At the end of a rover's leg this housing holds the right-angle gears; a 100:1 strain wave set in its cover follows them and drives the wheel. Datum is where the leg's axis crosses the wheel's axis; outward is positive. The leg ends in a 12 mm shank, from 21.5 to 37.5 mm along its axis. Two conical seats in its outward side, at 26 and 34, take M4 locking screws, which go in before the cover. A pinion 7.8 mm across reaches on to 14.2 mm and drives a 34 mm crown wheel, which lies from 2.8 to 7.2 outward. The gear shaft's bearing, 14 mm outside, lies from -4 to +1, with a 16 mm flange at its inner end that takes the thrust. A cover with a 44 mm spigot, 2 mm long, closes the housing at 12, held by eight M2 screws on a 53 mm circle. The body's wall passes at -23. The wheel's torque, up to 8 N m, goes through the housing into the leg. Dust is everywhere, and mass counts. Eight are needed a year.

Two axes cross at right angles and the gears need them true, so the housing is milled from a block of 7075, with seats and socket bored. Eight a year don't justify a casting.

The leg's socket is 12 mm in bore and grips 16 mm of shank. At 8 N m the pressure at its ends is 6M/(dL²) = 6 x 8,000 / (12 x 256) = 16 MPa, which is light for this alloy. Two M4 threads from the outward side take locking screws.

Inside, a 41 mm bore clears the crown wheel, and a 9 mm bore leads the pinion in. The bearing's flange sits in a rebate at the back, so thrust goes into solid metal. The cover seats on a 58 mm flange.

The back is coned to save weight. The round socket is the innermost point, at -7.5, and stays 15.5 mm off the body's wall.

The part in OpenSCAD (millimetres):

```openscad
/* Hub housing. The z axis is the wheel's and runs outward from the body's wall; the leg's axis lies at z = 23, and the leg comes in from +x. */

$fn = 96;
eps = 0.01;

CLOSE_BOND = 0.01;
END_FLOAT = 0.3;  // behind a pinned hub
SIDE_FACE = 26;
PINION_ROOM = [9, 12];  // diameter, and its floor from the crown wheel's axis
GEAR_SEAT = 4.5 + END_FLOAT;  // from SIDE_FACE in to the pinion's back
LEG_Z = 23;
BOSS_R = 7.5;
SOCKET_D = 12;
SOCKET_L = 16;
SOCKET_DEPTH = SOCKET_L + 0.2;
LOCKS = [4.5, 12.5];
HUB_FERRULE = SIDE_FACE - GEAR_SEAT + END_FLOAT;
HUB_BACK = 18.5;
HUB_R = 29;
HUB_FLANGE = [31, 35];
HUB_SCREW_R = 26.5;
SOCKET_START = 10;
HUB_CONE = [21, 25];
NOSE_SPIGOT = 33;
SPIGOT_RELIEF = 0.3;  // the end of the cover's spigot stays clear of the housing's ledge, so the cover seats on its flange alone
HUB_BORES = [[22, NOSE_SPIGOT - SPIGOT_RELIEF], [20.5, 23.5]];  // radius, floor
HUB_SEAT_R = 7 + CLOSE_BOND;
HUB_REBATE = [8.15, 20];
HUB_CHAMFER = 0.3;
HUB_HOUSING = [
    [HUB_REBATE[0], HUB_BACK + HUB_CHAMFER],
    [HUB_REBATE[0] + HUB_CHAMFER, HUB_BACK],
    [HUB_CONE[0], HUB_BACK],
    [HUB_CONE[1], HUB_FLANGE[0]],
    [HUB_R, HUB_FLANGE[0]],
    [HUB_R, HUB_FLANGE[1]],
    [HUB_BORES[0][0] + HUB_CHAMFER, HUB_FLANGE[1]],
    [HUB_BORES[0][0], HUB_FLANGE[1] - HUB_CHAMFER],
    HUB_BORES[0],
    [HUB_BORES[1][0], HUB_BORES[0][1]],
    HUB_BORES[1],
    [HUB_SEAT_R, HUB_BORES[1][1]],
    [HUB_SEAT_R, HUB_REBATE[1]],
    HUB_REBATE
];
HUB_SCREWS = [for (k = [0:7]) 22.5 + 45 * k];

mouth = [HUB_FERRULE + SOCKET_L, 0, LEG_Z];

// A leg socket across: round about the leg's axis, and straight from there up to the height foot.
module socket_section(foot) {
    translate([0, LEG_Z]) circle(BOSS_R);
    translate([-BOSS_R, LEG_Z]) square([2 * BOSS_R, foot - LEG_Z]);
}

module socket() {
    translate([SOCKET_START, 0, 0])
        rotate([90, 0, 90])
            linear_extrude(mouth[0] - SOCKET_START)
                socket_section(HUB_FLANGE[1]);
}

// A bore of diameter d along the leg's axis, in from the mouth.
module leg_bore(d, depth) {
    translate([0, 0, -eps]) cylinder(d = d, h = depth + eps);
}

difference() {
    union() {
        difference() {
            socket();
            for (bore = HUB_BORES)
                translate([0, 0, bore[1]])
                    cylinder(r = bore[0], h = HUB_FLANGE[1] - bore[1] + eps);
        }
        rotate_extrude() polygon(HUB_HOUSING);
    }

    translate(mouth) rotate([0, -90, 0]) {
        leg_bore(SOCKET_D, SOCKET_DEPTH);
        translate([0, 0, -eps])
            cylinder(r1 = SOCKET_D / 2 + 0.3 + eps, r2 = SOCKET_D / 2 - 0.1, h = 0.4 + eps);
        leg_bore(PINION_ROOM[0], mouth[0] - PINION_ROOM[1]);
    }

    for (x = LOCKS)
        translate([HUB_FERRULE + x, 0, LEG_Z])
            cylinder(d = 4, h = HUB_FLANGE[1] - LEG_Z + eps);

    for (a = HUB_SCREWS)
        rotate([0, 0, a])
            translate([HUB_SCREW_R, 0, HUB_FLANGE[0] - eps])
                cylinder(d = 2, h = HUB_FLANGE[1] - HUB_FLANGE[0] + 2 * eps);
}
```
